A suction gripper hangs below a robot's tool adapter. The 3 mm aluminium floor of a hose tray lies against the adapter. Between this floor and the gripper's plate, a spacer makes room for the gripper's vacuum switch and hoses.

- The faces above and below are flat and parallel, 82 mm apart.
- Four M8 screws on a 30 mm square come up through the gripper's plate, the spacer and the tray's floor into the adapter.
- The cups can pull with 680 N before they let go. A swinging carton adds a bending moment of about 100 N m.
- The joint must not open under these loads, and the spacer should be light.
- Number needed: 300 a year.

The screws do the holding; the spacer only has to stand their clamping force without yielding. That makes it a plain block in compression, and a stock profile cut to length is the cheapest way to get one.

I take a slotted 60 x 60 mm profile in 6063-T6, sawn to 82 mm. Four 9 mm holes run right through for the M8 screws, with 4 mm of metal left between each hole and the nearest slots. There is also a 20 mm hole down the middle.

About 2,630 mm² of section remain. If each screw is tightened to some 15 kN, the block bears 60,000 / 2,630 = 23 MPa, far below what the alloy stands. The cups' 680 N are about a hundredth of that clamping force. The width of 60 mm gives the joint a broad foot against the bending moment. The slots come with the profile and save weight.

The part in build123d (millimetres):

```python
"""Column."""

import math
from typing import NamedTuple
from build123d import *

PITCH = {3: 0.5, 4: 0.7, 5: 0.8, 6: 1, 8: 1.25, 10: 1.5, 12: 1.75, 14: 2, 16: 2, 20: 2.5}
CORE_DRILL = {3: 2.5, 4: 3.3, 5: 4.2, 6: 5, 8: 6.8, 10: 8.5, 12: 10.2, 14: 12, 16: 14, 20: 17.5}
CLEAR = {3: 3.4, 4: 4.5, 5: 5.5, 6: 6.6, 8: 9, 10: 11, 12: 13.5, 16: 17.5, 20: 22}
LEAD_IN = 0.8
CENTRE = ((0, 0),)


class Holes(NamedTuple):
    """Like holes at points of a plane whose z looks out of the metal. kind: drill, tap or ream; sink: the diameter of a countersink."""
    on: Plane
    at: tuple
    d: float
    depth: float
    kind: str = "drill"
    sink: float = 0

    @property
    def drill(self):
        return {"drill": self.d, "tap": CORE_DRILL.get(self.d), "ream": round(self.d - (0.3 if self.d <= 13 else 0.5), 1)}[self.kind]

    @property
    def drilled(self):
        return self.depth + {"drill": 0, "tap": 2 * PITCH.get(self.d, 0), "ream": 0}[self.kind]


class Seat(NamedTuple):
    """Round faces milled at points of a plane, from radius inner to outer, with all metal gone up to height. fit: the outer wall is a pilot bore with a lead-in."""
    on: Plane
    inner: float
    outer: float
    height: float
    fit: bool = False
    at: tuple = CENTRE


class Pad(NamedTuple):
    """A flat face of any outline, milled free up to height."""
    on: Plane
    points: tuple
    height: float


def grid(x, y):
    return tuple(dict.fromkeys((i * x, j * y) for i in (-1, 1) for j in (-1, 1)))


def facing(way, x=0, y=0, z=0):
    normal = [int(way[0] + "1") * (way[1] == axis) for axis in "XYZ"]
    return Plane((x, y, z), x_dir=(0, 1, 0) if way[1] == "X" else (1, 0, 0), z_dir=normal)


def placed(plane, x=0, y=0, z=0, turn=0):
    return plane.location * Pos(x, y, z) * Rot(0, 0, turn)


COLUMN_SIZE, COLUMN_LENGTH, COLUMN_BOLTS = 60, 82, grid(15, 15)
COLUMN_HOLES = (Holes(facing("+Z", z=COLUMN_LENGTH), COLUMN_BOLTS, CLEAR[8], COLUMN_LENGTH), Holes(facing("+Z", z=COLUMN_LENGTH), CENTRE, 20, COLUMN_LENGTH))


def corners(points):
    """A closed outline as lines (start, end) and arcs (start, middle, end). A point's third number rounds its corner, or chamfers it if negative."""
    ends = []
    for before, here, after in zip((points[-1], *points), points, (*points[1:], points[0])):
        p, size = Vector(*here[:2]), here[2] if len(here) > 2 else 0
        u, v = (Vector(*before[:2]) - p).normalized(), (Vector(*after[:2]) - p).normalized()
        half = math.radians(u.get_angle(v)) / 2
        if size > 0:
            ends.append((p + u * size / math.tan(half), p + (u + v).normalized() * size * (1 / math.sin(half) - 1), p + v * size / math.tan(half)))
        else:
            ends.append((p - u * size, p - v * size) if size else (p,))
    runs = [run for a, b in zip(ends, (*ends[1:], ends[0])) for run in (a, (a[-1], b[0]))]
    return [run for run in runs if (run[0] - run[-1]).length > 1e-6]


def closed(runs):
    face = Face(Wire([Edge.make_line(*run) if len(run) == 2 else Edge.make_three_point_arc(*run) for run in runs]))
    return face if face.normal_at().Z > 0 else -face


def outline(points, plane=Plane.XY):
    return plane * closed(corners(points))


def turned(profile, plane=Plane.XY):
    """The solid that a profile of (radius, height) sweeps about a plane's normal."""
    return plane * Solid.revolve(outline(profile, Plane.XZ), 360, Axis.Z)


def prism(points, low, high, plane=Plane.XY):
    return Solid.extrude(outline(points, plane.offset(low)), plane.z_dir * (high - low))


def hole_profile(holes):
    r, core = holes.d / 2, holes.drill / 2
    mouth = ((holes.sink / 2, 0.5), (holes.sink / 2, 0), (r, r - holes.sink / 2)) if holes.sink else ((r, 3),)
    step = ((r, -holes.depth), (core, -holes.depth)) if core < r else ()
    return (0, mouth[0][1]), *mouth, *step, *[(core, -holes.drilled)] * (holes.kind != "ream"), (0, -holes.drilled - 0.6 * core)


def seat_profile(seat):
    wall = ((seat.outer, seat.height - LEAD_IN), (seat.outer + LEAD_IN, seat.height), (seat.outer + LEAD_IN, seat.height + 0.5)) if seat.fit else ((seat.outer, seat.height),)
    return (seat.inner, 0), (seat.outer, 0), *wall, (seat.inner, wall[-1][1])


def cutters(feature):
    if isinstance(feature, Pad):
        return [prism(feature.points, 0, feature.height, feature.on)]
    one = turned(seat_profile(feature) if isinstance(feature, Seat) else hole_profile(feature))
    return [placed(feature.on, *point) * one for point in feature.at]


def bore(*all_holes):
    add([tool for holes in all_holes for tool in cutters(holes)], mode=Mode.SUBTRACT)


def plate(points, thick, *holes, low=0, edge=0):
    with BuildPart() as part:
        extrude(outline(points, Plane.XY.offset(low)), thick)
        if edge:
            chamfer(part.edges().filter_by(Plane.XY), edge)
        if holes:
            bore(*holes)
    return part.part


def column_outline():
    """A slotted profile: two slots in each side."""
    half, slot = COLUMN_SIZE / 2, ((0, -2.5), (3, -2.5), (3, -5), (6.5, -5), (6.5, 5), (3, 5), (3, 2.5), (0, 2.5))
    side = [(half, -half), *((half - deep, at + across) for at in (-15, 15) for deep, across in slot)]
    return tuple((round(x * math.cos(a) - y * math.sin(a), 3), round(x * math.sin(a) + y * math.cos(a), 3)) for a in (k * math.pi / 2 for k in range(4)) for x, y in side)


result = plate(column_outline(), COLUMN_LENGTH, *COLUMN_HOLES)
```
